- Centres a gripper on a robot's flange and sets its angle.
- Flange: ISO 9409-1-160-6-M10, 200 mm across. Its face is the datum. It has a recess of 100 mm H7, 8 mm deep, and six M10 threads on a 160 mm circle.
- A 10 mm dowel on the same circle, midway between two threads, stands 13 mm out of the face.
- Gripper: a flat block with six 11 mm holes over the threads, and neither spigot nor pin hole. Its screws also clamp this part.
- Load: 1,500 N, and 550 N m of bending from the gripper with its load.
- Every gram counts against the robot's payload. 400 a year.

The gripper's block is flat, so this disc must supply both the spigot and the pin's seat. It is turned from 6061-T6, which is light and ample for a part that is mainly squeezed.

A spigot of 99.94 mm enters the recess by 6 mm and stays 2 mm off its floor, so the faces meet. The disc has the flange's 200 mm diameter, for the widest stance against bending. At 14 mm it is just thicker than the dowel is high, and the block above can lie flat.

For the dowel there is a slot, 10.02 mm wide and 13 mm long, that points to the centre. It sets the angle alone; a round hole would fight the spigot over the centre. Six 11 mm holes let the screws through. 550 N m add about 550 / (3 × 0.08) = 2.3 kN to the most loaded one.

Spigot and slot place the disc, but not the gripper: on its M10 screws alone the flat block could shift 0.5 mm, or turn by 0.5 / 80 rad = 0.36°. So two 8 × 20 mm dowels hold it. They are pressed 12 mm into reamed 8 mm H7 holes on the 160 mm circle, at 60° and 180° from the slot, and stand 8 mm out of the upper face. The holes go right through, so that a dowel can be driven out again. Spaced like this, the dowels let the block on in one position only.

The block's designer is asked for two seats to match, 10 mm deep: at 60° a round hole of 8.02 mm, and at 180° a slot, 8.02 mm wide and 10 mm long, that points to that hole. Two round holes would fight over the dowels' distance. Without these seats the block can't lie flat on the disc.

The part in CadQuery (millimetres):

```python
"""Tool adapter. z runs outward from the robot's wrist centre; the flange's face lies at z = 230, and its dowel toward +x."""

import cadquery as cq

FLANGE_OUT = 230
PLAY = 0.06
ADAPTER = (224, (100 - PLAY, FLANGE_OUT), (200, 244))

start, (spigot_d, spigot_end), (plate_d, plate_end) = ADAPTER
edge = 0.5

spigot = (
    cq.Workplane("XY", origin=(0, 0, start))
    .circle(spigot_d / 2)
    .extrude(spigot_end - start)
    .faces("<Z")
    .edges()
    .chamfer(edge)
)
plate = (
    cq.Workplane("XY", origin=(0, 0, spigot_end))
    .circle(plate_d / 2)
    .extrude(plate_end - spigot_end)
    .edges("%CIRCLE")
    .chamfer(edge)
)
part = plate.union(spigot)

# flange screws
part = (
    part.faces(">Z")
    .workplane(origin=(0, 0, plate_end))
    .polarArray(80, 30, 360, 6)
    .hole(11)
)

# pin slot
slot = cq.Sketch().rect(13, 10.02).vertices().fillet(5)
part = part.cut(
    cq.Workplane("XY", origin=(80, 0, FLANGE_OUT - 0.5)).placeSketch(slot).extrude(14.5)
)  # radial, so that the pin sets the angle alone

# gripper dowels
part = (
    part.faces(">Z")
    .workplane(origin=(0, 0, plate_end))
    .polarArray(80, 60, 120, 2)
    .hole(8)
)  # H7; 8 x 20 dowels, pressed 12 deep, locate the gripper's block

result = part
```
